This is the soft body of a 77 mm polishing pad. It lets the disc follow curved panels while a robot presses with up to 50 N.

Underneath it carries a self-adhesive hook disc, 74.2 mm across, over its whole face (z = 0). In its top it holds a rigid plastic plate, 53 mm across and 3.5 thick, whose upper face is at z = 11.5. A fixed housing rim, 73 mm across, passes 4 mm above z = 11 as the pad orbits by 6 mm, and a 3 mm spanner must enter that gap. Opposite the pad's offset a steel counterweight turns with the orbit and hangs lower, only 1.7 mm above z = 11: the foam must stay clear of it, and the spanner enters from the other side.

It runs at up to 8,000 rpm, soaked in water and polish, and any mass it carries has to be balanced. Four hundred are needed a year for new heads; the same pad also serves as a spare and on a second head.

Polyurethane is foamed in a shut mould straight onto the plate. It bonds as it rises, so there is no glue line between the two to fail in the wet, and the shared demand pays for the mould.

The working face is the full 74.2 mm, so every hook is backed. At 50 N the mean pressure is 50 / 4,324 mm² = 12 kPa. Under the plate 8 mm of foam remains to give way over curves.

The body is 11 mm high. Above a 1.4 mm rim the side slopes in to 56.6 mm at the top. This takes off about a fifth of a plain cylinder's volume, and so of its orbiting mass, and leaves the outer edge thin enough to flex. The foam wraps the plate's side for 3 mm and stops 0.5 mm below its top, out of the spanner's way. The rim is rounded by 1 mm and the top edge by 2.

CAD program (build123d, mm):

```python
"""Pad foam."""

from build123d import *

PAD_D = 74.2
FOAM_H, FOAM_RIM, FOAM_TOP_D, FOAM_ROUND = 11, 1.4, 56.6, 2
PAD_PLATE_D, PAD_PLATE_T, PAD_PLATE_PROUD = 53, 3.5, 0.5


def half_section(points):
    """The face to revolve about Z. A point is radius and height, and a third number rounds that corner."""
    with BuildSketch(Plane.XZ) as section:
        with BuildLine():
            Polyline([p[:2] for p in points], close=True)
        make_face()
        for r, z, size in (p for p in points if len(p) == 3):
            fillet(section.vertices().sort_by_distance((r, z, 0))[0], size)
    return section.sketch


def make_pad_plate_blank():
    with BuildPart() as blank:
        revolve(half_section([(0, -PAD_PLATE_T), (PAD_PLATE_D / 2 + 0.06, -PAD_PLATE_T), (PAD_PLATE_D / 2, 0, 0.4), (0, 0)]), Axis.Z)
    return blank.part


blank, rim = make_pad_plate_blank(), PAD_D / 2
with BuildPart() as foam:
    revolve(half_section([(0, 0), (rim, 0), (rim - 0.1, FOAM_RIM, 1), (FOAM_TOP_D / 2, FOAM_H, FOAM_ROUND), (0, FOAM_H)]), Axis.Z)
    with Locations((0, 0, FOAM_H + PAD_PLATE_PROUD)):
        add(blank, mode=Mode.SUBTRACT)

result = foam.part
```
